When a ball-guide carriage is taken off its rail, one side of each loaded ball row lies open. Something has to keep the balls in without touching anything when the rail is back. Widths are from the rail's middle, heights from the bed, lengths from the carriage's middle.

- Balls: 2.381 mm, centres at 6.15 mm, 5.9 mm high.
- Raceway edges: at 6.4 mm, 1.18 mm above and below the row's centre.
- Free channel in the rail: 0.9 mm high about the row's centre, floor at 4 mm.
- End caps: slots 0.5 mm wide run from 4.5 mm out to 7.2 mm at row height, then down to 3.1 mm, with the turn down and the floor's inner end rounded for a wire bend of 0.8 mm. They span 14.85 to 15.65 mm of length at each end, and a plate covers them afterwards.
- Balls are pressed in past the part during filling, and it must spring back.
- Oil, dust, -20 to 80 °C.
- Four a product, 200,000 a year.

The part must yield to a ball and return, in a channel under 1 mm high, so it is a spring wire: stainless 301, 0.4 mm thick, bent on a wire former.

Lying 4.5 mm from the rail's middle, it leaves 2.03 mm to each raceway edge, less than a ball. Filling bows it by about 0.35 mm. With the rail in place it clears the balls by 0.26 mm and the channel's floor by 0.3 mm.

The span is 30.5 mm between the centrelines of the end legs, which puts each leg in the middle of its slot with 0.2 mm to spare on both sides. The legs turn out 2.7 mm, then 2.2 mm down. The downward tails stop the ends from being drawn inward when a ball pushes on the span. All four bends have a radius of 0.8 mm, two wire diameters.

The model, in FreeCAD:

```python
"""Retainer wire. The span lies on the y axis; each end turns out toward +x, then down"""

import math

import FreeCAD as App
import Part
from FreeCAD import Vector

BLOCK_L = 21.7
CAP_T = 4.8
WIRE_D, WIRE_R, WIRE_TAIL = 0.4, 0.8, 2.2
WIRE_X = 4.5
WIRE_HOOK_X = 7.2
WIRE_SLOT_DEPTH = 0.8
WIRE_Y = BLOCK_L / 2 + CAP_T - WIRE_SLOT_DEPTH / 2

reach = WIRE_HOOK_X - WIRE_X
points = [
    Vector(reach, -WIRE_Y, -WIRE_TAIL),
    Vector(reach, -WIRE_Y, 0),
    Vector(0, -WIRE_Y, 0),
    Vector(0, WIRE_Y, 0),
    Vector(reach, WIRE_Y, 0),
    Vector(reach, WIRE_Y, -WIRE_TAIL),
]

# Straight runs joined by quarter-circle bends
edges = []
start = points[0]
for before, corner, after in zip(points, points[1:], points[2:]):
    d_in = (corner - before).normalize()
    d_out = (after - corner).normalize()
    bend_start = corner - d_in * WIRE_R
    bend_end = corner + d_out * WIRE_R
    bend_mid = corner + (d_out - d_in) * (WIRE_R * (1 - math.sqrt(0.5)))
    edges.append(Part.LineSegment(start, bend_start).toShape())
    edges.append(Part.Arc(bend_start, bend_mid, bend_end).toShape())
    start = bend_end
edges.append(Part.LineSegment(start, points[-1]).toShape())
path = Part.Wire(edges)

profile = Part.Wire([Part.makeCircle(WIRE_D / 2, points[0])])
retainer = path.makePipeShell([profile], True, False)

result = retainer
Part.show(result)
```
